Each battery pod of a submersible hangs from the hull at two points, and drops away when a pin is drawn at each. Design the piece on the pod that the pin passes through.

Datum: the pod's axis; x outboard, z up.

- Pod: a rolled steel cylinder of 800 mm outside diameter, 12 mm wall.
- Pin: 39.7 mm, along the pod, at x 170, z 460. It is held in two fork plates with a 32 mm gap between them.
- The fork also has a saddle that the pod leans against. It is the edge of both fork plates, and lies on the pod's shell from 43° up outboard, over the top, to 33° up inboard.
- The hull's surface comes within 433 mm of the pod's axis, 45° up and inboard.
- The pod weighs 4 t in air; allow three times that for shocks.
- Sea water, painted.
- Two a pod, four a year.

A lug welded to one spot would pull on a 12 mm wall that also has to resist the sea. So the hanger goes right round the pod as a ring, and the lug grows out of it in the same plate. It is cut from 30 mm S355, which leaves 1 mm on each side in the fork.

The ring's outside radius is 429 mm, because the hull passes at 433 mm. Its hole is 0.8 mm larger in radius than the pod, so that it slides on from the end, and is set 0.8 mm low, so that it rests on top of the shell. The weld fills the rest.

Square edges on the hole would leave no room for the weld under the fork: there the plates stand 1 mm from the hanger and lie on the shell, so a fillet would foul them. Both edges of the hole therefore have a bevel of 8 mm at 45°, and the weld in it is ground flush with the hanger's faces.

The pin's hole is 40 mm, with at least 38 mm of metal above it. With shocks one hanger carries 4,000 × 9.81 × 3 / 2 = 59 kN. The pin is 170 mm outboard of that weight, so the pod swings against the saddle's outboard end, which pushes back toward the pod's axis, 220 mm from the pin, with 59 × 170 / 220 = 46 kN. The pin holds both: 90 kN upward and 33 kN sideways, or 96 kN together. That is 96,000 / (2 × 38 × 30) = 42 MPa in tear-out and 80 MPa in bearing, which leaves plenty for corrosion.

The model, in CadQuery:

```python
"""Pod hanger, drawn flat about the pod's axis: x outboard, y up (the brief's z), the thickness along the pod.

POD and RELEASE_PIN are measured from the hull's axis.
"""

import cadquery as cq

FIT_UP = 0.8  # on the radius, where a ring slides along a rolled shell; it lies against one side, and the weld fills the gap on the other
POD = (890, -890)
POD_R = 400
POD_RIB_R = 425
HANGER_T = 30
WELD_BEVEL = 8  # at 45 degrees, on both edges of the pod's hole; the weld in it is ground flush, to clear the fork
RELEASE_PIN = (1060, -430)
RELEASE_D = 40


x, z = RELEASE_PIN[0] - POD[0], RELEASE_PIN[1] - POD[1]
lug = (
    cq.Workplane("XY")
    .polyline([(x - 120, 380), (x - 45, z + 75), (x + 85, z + 35), (x + 130, 260)])
    .close()
    .extrude(HANGER_T)
    .edges("|Z")
    .filter(lambda edge: edge.Center().y > z)
    .fillet(50)
)
hanger = (
    cq.Workplane("XY")
    .circle(POD_RIB_R + 4)
    .extrude(HANGER_T)
    .union(lug)
    .pushPoints([(0, -FIT_UP)])
    .circle(POD_R + FIT_UP)
    .cutBlind(HANGER_T)
    .pushPoints([(x, z)])
    .circle(RELEASE_D / 2)
    .cutBlind(HANGER_T)
    .edges("%CIRCLE")
    .filter(lambda edge: POD_R < edge.radius() < POD_RIB_R)
    .chamfer(WELD_BEVEL)
)

result = hanger
```
